We need 600 of these a year: the fitting that holds a drone's landing strut under its hub plate. The strut is carbon tube, 16 outside and 14 inside, leaning 20.5° outward from vertical.

Take the datum where the strut's axis meets the plate's underside. Four M3 threads come down through the plate, square to it: two screws 9 inboard and 9 outboard, reaching 6 below the underside, and a screw and a stud 13.5 to either side, 0.5 inboard, reaching 5. One design must fit all four corners of the aircraft. A battery bay's wall stands 18.5 inboard.

In a 3 g landing the foot, 184 outboard and 492 below, is pushed up with 122 N. Struts get broken, and must be replaceable with hand tools. The fitting lives outdoors.

The landing gives 122 x 0.168 = 20.5 N m about the fitting's outboard edge, 16 from the datum. That edge presses against the plate, and the inboard screw is pulled. Shared over the four threads by their distance from that edge, the inboard one sees about 420 N. Threads 7 deep in 6061-T6 take the given screws with room to spare.

I mill sleeve and flange on end, along the strut's axis, then cut the seat at 20.5° on an angle plate. The threads are square to that seat. They lie symmetrically about the lean, so one piece fits every corner.

The strut enters a 16.1 bore for 24 mm and stops on a solid floor. The sleeve is 20 outside. A keel on its outboard side carries one M3 screw across a 1 mm slit, so a strut comes out by loosening that screw. The slit is sawn last, when the bore is finished. Then the piece is black anodised, since wet carbon eats into bare aluminium and the strut would seize.

The model, in OpenSCAD:

```openscad
// Leg root. Its slanted seat bears on the lower plate; the strut runs down -Z, and +X is outward.

$fn = 96;
eps = 0.01;

M3 = 3;
M3_CLEAR = 3.4;
M3_HEAD = 6;
PITCH = 0.5;
TAP_DEPTH = 7;
LEAD_IN = 0.5;
SLIT = 1;
SLIT_SAW = 40;
LOWER_Z = 506;
SPACER_R = 108;
TUBE_PLAY = 0.1;
KEEL_HALF = 5.5;
KEEL_BLEND = 5.5;
CLAMP_SEAT = 4;
SKID_X = 278;
PAD_D = 28;
LEG_D = 16;
LEG_LEAN = 20.5;
LEG_Y = 40.5;
SKID_Z = PAD_D / 2;
LEG_LENGTH = (LOWER_Z - SKID_Z) / cos(LEG_LEAN);
ROOT_X = SKID_X - LEG_LENGTH * sin(LEG_LEAN);
ROOT_D = 20;
ROOT_FLANGE = 12;
ROOT_FLOOR = 14;
ROOT_END = 38;
ROOT_KEEL = 15;
ROOT_CLAMP = [11.3, -34];
ROOT_SAW = [22, -33];
ROOT_OUTLINE = [[ROOT_KEEL, 7], [2, 18], [-6, 18], [-14, 4]];  // half of the flange, a corner at each screw
ROOT_CORNER = 3;
SPACER_AT = SPACER_R * [cos(30), sin(30)];
ROOT_HOLES = [
    [-9, 0],
    [9, 0],
    [SPACER_AT[0] - ROOT_X, LEG_Y - SPACER_AT[1]],
    [SPACER_AT[0] - ROOT_X, SPACER_AT[1] - LEG_Y]
];  // of the last two, one takes the stud and the other a screw, depending on the corner

// A hole that runs up +Z from its mouth at the origin.
module drilled(d, depth) {
    translate([0, 0, -eps])
        cylinder(d = d, h = depth + eps);
}

// A blind thread, with its core hole some pitches deeper.
module tapped(depth = TAP_DEPTH, d = M3, spare = 3) {
    drilled(d, depth);
    drilled(d - PITCH, depth + spare * PITCH);
}

// A 45 degree lead-in or countersink at the mouth of a hole of diameter d.
module sunk(d, depth = LEAD_IN) {
    translate([0, 0, -eps])
        cylinder(r1 = d / 2 + depth + eps, r2 = d / 2 - eps, h = depth + 2 * eps);
}

// The section of a slit clamp: a circle with a keel toward -Y.
module keeled(d, reach) {
    offset(r = -KEEL_BLEND) offset(delta = KEEL_BLEND) {
        circle(d = d);
        translate([-KEEL_HALF, -reach])
            square([2 * KEEL_HALF, reach]);
    }
}

// Spot face, clearance hole and thread of a screw that crosses a slit in the plane Y = 0.
module clamp_hole(x, z, far) {
    translate([x, -CLAMP_SEAT, z]) {
        rotate([90, 0, 0]) cylinder(d = M3_HEAD, h = far);
        rotate([-90, 0, 0]) drilled(M3_CLEAR, CLAMP_SEAT);
    }
    translate([x, 0, z])
        rotate([-90, 0, 0]) drilled(M3, far);
}

module flange() {
    difference() {
        translate([0, 0, -ROOT_FLANGE])
            linear_extrude(2 * ROOT_FLANGE)
                offset(r = ROOT_CORNER) offset(delta = -ROOT_CORNER)
                    polygon(concat(
                        ROOT_OUTLINE,
                        [for (i = [len(ROOT_OUTLINE) - 1 : -1 : 0]) [ROOT_OUTLINE[i][0], -ROOT_OUTLINE[i][1]]]
                    ));
        // the slanted seat
        rotate([0, LEG_LEAN, 0])
            translate([-50, -50, 0])
                cube([100, 100, 50]);
    }
}

module saw_slit() {
    rotate([90, 0, 0])
        linear_extrude(SLIT, center = true)
            hull()
                for (drop = [0, SLIT_SAW])
                    translate([ROOT_SAW[0], ROOT_SAW[1] - drop])
                        circle(d = SLIT_SAW);
}

module root() {
    difference() {
        union() {
            flange();
            translate([0, 0, -ROOT_END])
                linear_extrude(ROOT_END - ROOT_FLANGE + eps)
                    rotate(90) keeled(ROOT_D, ROOT_KEEL);
        }
        translate([0, 0, -ROOT_END]) {
            drilled(LEG_D + TUBE_PLAY, ROOT_END - ROOT_FLOOR);
            sunk(LEG_D + TUBE_PLAY);
        }
        clamp_hole(ROOT_CLAMP[0], ROOT_CLAMP[1], ROOT_D / 2);
        saw_slit();
        rotate([0, LEG_LEAN, 0])
            for (p = ROOT_HOLES)
                translate([p[0], p[1], 0])
                    rotate([180, 0, 0]) tapped();
    }
}

root();
```
